One shaft of a pod-door opener turns a door latch at its front end, takes the operator's grip at its rear, and drives a crank between them. Depths run back from the tool's face.

- Latch (SEMI E62): slot 14 x 5.3 mm; head 13.5 x 5 mm on a 5 mm stem, lying 4 to 8 mm in front of the face. 4.4 N m.
- The face has a 16.5 mm opening; at most 0.5 mm may stand proud round the stem.
- Bearings: bore 17 mm at 1.5 to 6.5, inner ring 19.9 mm across; bore 12 mm at 27.5 to 32.5.
- Crank: bore 14 mm, at 11.5 to 17.85, with a 3.5 mm cross pin at 45 degrees to the head. 4.4 N m.
- A link passes 10 mm from the axis at 7.6 to 11.
- Grip: socket 12 x 30 mm from 35, 6 mm pin at 41, square to the head. 9.4 N m, plus 180 N sideways at 107.
- The shaft enters from the front with its crank on; the face plate, with the front bearing in it, then goes on over the head.
- 200 a year.

The stem is the weak point, and the standard fixes it at 5 mm. At 4.4 N m it sees 179 MPa of shear, 310 MPa equivalent. Annealed 304 would yield, so the key is turned from strain-hardened 304 bar with a yield of 690 MPa. A 0.5 mm radius eases each end of the stem. The head is milled afterwards, and the cross holes are drilled in a jig.

Behind the front bearing an 18.6 mm shoulder keeps the shaft from sliding forward. It stays 0.7 mm clear of the link. From there the diameters only step down, 13.98 mm for the crank and 11.99 mm for the rear bearing and grip, so these three parts slide on from behind. The step before the rear bearing leaves 0.2 mm of end play.

The tail ends at 64.5 mm, 0.5 mm short of the socket's floor. The side load bends it with 180 N x 75 mm = 13.5 N m at the rear bearing, or about 80 MPa, and about 87 MPa across the grip's pin hole, where 180 N x 66 mm = 11.9 N m is left and the load is square to the pin. The collar round the stem stands 0.2 mm proud.

The model, in CadQuery:

```python
"""Drive key. The tool's face is at Z = 0 and the latch toward +Z, so depths are negative Z."""

import cadquery as cq

EDGE = 0.3
PLATE_T, BODY_T = 8, 17
HEAD_L, HEAD_W, HEAD_T, HEAD_R, HEAD_EDGE = 13.5, 5, 3.5, 0.6, 0.4
NECK_D, NECK_R, KEY_OUT = 5, 0.5, 7.5
COLLAR_D = 16
COLLAR_OUT = 0.2
FRONT_BORE = 17
REAR_BORE = 12
BEARING_W = 5
LIP = 1.5
END_PLAY = 0.2
SHOULDER_D, BORE, SLIP, LEAD_IN = 18.6, 14, 0.01, 0.5
ARM_T = 6.35
PIN_D = 3.5
PIVOT_L = 5
PAD_T = 9
ROOT_Y = PAD_T + 1
SOCKET_DEEP = 30
GRIP_PIN_D = 6
GRIP_PIN_Y = 16
BACK = PLATE_T + BODY_T
SHOULDER_AT = LIP + BEARING_W
ARM_FRONT = SHOULDER_AT + PIVOT_L
CROSS_PIN_AT = ARM_FRONT + ARM_T / 2
BLOCK_SEAT_DEEP = PAD_T - LIP
DRIVE_BEARING_AT = BACK + BLOCK_SEAT_DEEP - BEARING_W
TAIL_END = BACK + ROOT_Y + SOCKET_DEEP - LEAD_IN
CROSS_WAY = (1, -1, 0)


def head_outline():
    return cq.Sketch().rect(HEAD_W, HEAD_L).vertices().fillet(HEAD_R)


def key_profile(bearing_at, end):
    """(diameter, depth) from the head's back to the rear end: neck, collar, journal, shoulder, crank seat, journal."""
    front, seat, rear, step = FRONT_BORE - SLIP, BORE - 2 * SLIP, REAR_BORE - SLIP, bearing_at - END_PLAY
    return [
        (NECK_D, HEAD_T - KEY_OUT), (NECK_D, -COLLAR_OUT),
        (COLLAR_D - 2 * HEAD_EDGE, -COLLAR_OUT), (COLLAR_D, HEAD_EDGE - COLLAR_OUT), (COLLAR_D, LIP - EDGE),
        (front, LIP - EDGE + LEAD_IN), (front, SHOULDER_AT),
        (SHOULDER_D, SHOULDER_AT), (SHOULDER_D, ARM_FRONT),
        (seat, ARM_FRONT), (seat, step),
        (rear, step), (rear, end - LEAD_IN), (rear - 2 * LEAD_IN, end),
    ]


def key(bearing_at, end):
    """T head, a neck with a radius at each end and a collar."""
    head = [(0, -KEY_OUT), (COLLAR_D, -KEY_OUT), (COLLAR_D, HEAD_T - KEY_OUT)]
    section = [(diameter / 2, -depth) for diameter, depth in (*head, *key_profile(bearing_at, end), (0, end))]
    body = (
        cq.Workplane("XZ")
        .polyline(section)
        .close()
        .revolve(360, (0, 0, 0), (0, 1, 0))
        .edges(cq.selectors.RadiusNthSelector(0))
        .fillet(NECK_R)
    )
    top = cq.Workplane("XY", origin=(0, 0, KEY_OUT))
    around_head = (
        top.circle(COLLAR_D)
        .extrude(-HEAD_T - NECK_R)
        .cut(top.placeSketch(head_outline()).extrude(-HEAD_T - NECK_R))
    )
    cross_pin = (
        cq.Workplane(cq.Plane(origin=(0, 0, -CROSS_PIN_AT), xDir=(0, 0, 1), normal=CROSS_WAY))
        .circle(PIN_D / 2)
        .extrude(SHOULDER_D, both=True)
    )
    return body.cut(around_head).faces(">Z").edges().chamfer(HEAD_EDGE).cut(cross_pin)


# Hole for the grip's pin, square to the head
grip_pin = (
    cq.Workplane("YZ", origin=(0, 0, -BACK - GRIP_PIN_Y))
    .circle(GRIP_PIN_D / 2)
    .extrude(SHOULDER_D, both=True)
)

result = key(DRIVE_BEARING_AT, TAIL_END).cut(grip_pin)
```
